- Middle piece of a swinging arm that joins a carrier's centre frame to a track unit. One is used on the left and one on the right; 300 a year.
- Datum: the upper pivot's axis, with x along the arm.
- Pivot bosses, 80 mm in diameter and 90 long, lie across the arm at x = 0 and x = 400. They are welded to this piece.
- A hose guard, 42 mm in diameter, runs beside the arm's rear face from x = 79 to 277. Its axis is 12 mm above the arm's centre line.
- Two clips, 16 mm wide, hold the guard. Each has one M5 screw, 32 mm below the guard's axis.
- Loads: 45 kN along the arm, and 2.3 kNm of twist when the machine crosses a kerb.
- Outdoors, in mud.

Twist governs, so the section must be closed. Box tube of 80 x 70 x 5 mm in S355 has 2.3 × 10⁶ / (2 × 75 × 65 × 5) = 47 MPa of shear in it, and 45,000 / 1,336 = 34 MPa along it.

The 80 mm side lies along the bosses. That leaves 5 mm of boss at each side for the weld. The 70 mm height is less than the boss's diameter, so the tube can be coped to it over its full height. Tube of 80 x 70 mm is not a stock size, so it is welded from two channels folded from 5 mm plate. Their seams go through the full wall and run along the middle of the 80 mm sides, clear of the clips' holes. It is sawn to 362 mm, and both ends are cut to the 80 mm round.

The clips' screws go into two tapped M5 holes in the rear wall, 20 mm below the centre line. They stand at x = 145 and 255, 55 mm either side of the middle. Turned end for end, the same tube therefore serves the other side of the machine.

The part in CadQuery (millimetres):

```python
"""Hose arm tube."""

import cadquery as cq

ARM_L = 400
ARM_W = 80
ARM_H = 70
ARM_WALL = 5
BOSS_D = 80
ARM_CLIPS = (ARM_L / 2 - 55, ARM_L / 2 + 55)
ARM_CLIP_N = -20


def square_tube(w, h, wall):
    outer = cq.Sketch().rect(w, h).vertices().fillet(2 * wall).reset()
    inner = cq.Sketch().rect(w - 2 * wall, h - 2 * wall).vertices().fillet(wall).reset()
    return outer.face(inner, mode="s")


ARM_TUBE_END = 19  # from a pivot to the sawn end of the tube

tube = (
    cq.Workplane("YZ", origin=(ARM_TUBE_END, 0, 0))
    .placeSketch(square_tube(ARM_W, ARM_H, ARM_WALL))
    .extrude(ARM_L - 2 * ARM_TUBE_END)
)

bosses = (
    cq.Workplane("XZ")
    .pushPoints([(x, 0) for x in (0, ARM_L)])
    .circle(BOSS_D / 2)
    .extrude(ARM_W, both=True)
)
tube = tube.cut(bosses)

clip_holes = (
    cq.Workplane("XZ", origin=(0, ARM_W / 2, 0))
    .pushPoints([(x, ARM_CLIP_N) for x in ARM_CLIPS])
    .circle(5 / 2)
    .extrude(ARM_WALL + 0.5)
)
tube = tube.cut(clip_holes)

result = tube
```
